A two-legged robot of about 1 kg balances on one foot at a time, on flat indoor floors. Datum: on the foot's top face, at the middle screw of the ankle bracket.

- Ankle bracket: 58 mm across; it reaches 22 mm ahead and 12 mm behind. Three M2 screws in a row across the foot, at the datum and 16.66 mm to either side, with nuts above.
- The ankle axis runs fore and aft, 10 mm inboard of datum. The foot rolls up to 30 degrees about it.
- Weight: 10 N, falling up to 25.5 mm inboard and 40 mm behind or ahead of datum.
- The other foot's datum is 98 mm away: stay within 45 mm inboard.
- Length at most 140 mm.
- Nothing may stand below the sole.
- One piece for left and right, 200 a year.

Balance sets the outline. A sole 65 mm wide keeps the weight 7 mm inside its inner edge, and leaves 33 mm between the feet. At 126 mm long it has more than 20 mm in hand at toe and heel. The outline is alike on both sides of its centreline, so one piece fits either leg.

I cut it by laser from 1.52 mm 5052-H32 and fold up a 6.3 mm lip along each side, with a relief slot at each end. The lips stiffen the plate fore and aft, past the bracket. Six 16 mm holes take out about 5 g.

The weakest flat section runs through the rearmost pair of holes and the relief slots beside them. With the whole weight on the heel's edge, 10 N x 20.2 mm / 9.5 mm³ gives 21 MPa.

The three screw holes are countersunk from below, so the heads lie flush. Clear anodising finishes the plate.

The part in CadQuery (millimetres):

```python
"""Foot. x forward, z up; the origin is on the sole's underside, 1.52 below the brief's datum."""

import cadquery as cq

SHEET = 1.52
SETBACK = 2 * SHEET  # from a flange's outer face to the start of its bend
RELIEF_W = 1.6
HUB_SCREW_D = 2.2  # close clearance for M2, so that the screws clock a joint
HUB_R = 8.33
TOE_X, HEEL_X, FOOT_W, FOOT_R = 61.5, -64.5, 65, 13
FOOT_HOLE_D, FOOT_HOLE_Y, FOOT_HOLE_X = 16, 13, (-45, -19, 45)
LIP_H, LIP_L, LIP_TOP_L = 6.3, 87, 79
SOLE_SCREW_Y = (-2 * HUB_R, 0, 2 * HUB_R)
SUNK_HEAD_D = 4.5

sole = (
    cq.Workplane("XY")
    .moveTo((TOE_X + HEEL_X) / 2, 0)
    .rect(TOE_X - HEEL_X, FOOT_W)
    .extrude(SHEET)
    .edges("|Z")
    .fillet(FOOT_R)
    .pushPoints([(0, -FOOT_W / 2), (0, FOOT_W / 2)])
    .rect(LIP_L, 2 * SETBACK)
    .cutBlind(SHEET)
    .rarray(LIP_L + RELIEF_W, FOOT_W, 2, 2)  # a relief at each end of a lip
    .slot2D(2 * SETBACK + 1.5 * RELIEF_W, RELIEF_W, 90)
    .cutBlind(SHEET)
    .pushPoints([(x, k * FOOT_HOLE_Y) for x in FOOT_HOLE_X for k in (-1, 1)])
    .circle(FOOT_HOLE_D / 2)
    .cutBlind(SHEET)
)

# a lip with its bend, in section, then trimmed to its outline seen from the side
lip_outline = (
    cq.Workplane("XZ")
    .polyline(
        [
            (-LIP_L / 2, 0),
            (LIP_L / 2, 0),
            (LIP_L / 2, SETBACK),
            (LIP_TOP_L / 2, LIP_H),
            (-LIP_TOP_L / 2, LIP_H),
            (-LIP_L / 2, SETBACK),
        ]
    )
    .close()
    .extrude(FOOT_W, both=True)
)
lip = (
    cq.Workplane("YZ")
    .moveTo(FOOT_W / 2 - SETBACK, 0)
    .radiusArc((FOOT_W / 2, SETBACK), -SETBACK)
    .lineTo(FOOT_W / 2, LIP_H)
    .lineTo(FOOT_W / 2 - SHEET, LIP_H)
    .lineTo(FOOT_W / 2 - SHEET, SETBACK)
    .radiusArc((FOOT_W / 2 - SETBACK, SHEET), SETBACK - SHEET)
    .close()
    .extrude(LIP_L / 2, both=True)
    .intersect(lip_outline)
)

foot = (
    sole.union(lip)
    .union(lip.mirror("XZ"))
    .faces("<Z")
    .workplane(origin=(0, 0, 0))
    .pushPoints([(0, y) for y in SOLE_SCREW_Y])
    .cskHole(HUB_SCREW_D, SUNK_HEAD_D, 90)
)

result = foot
```
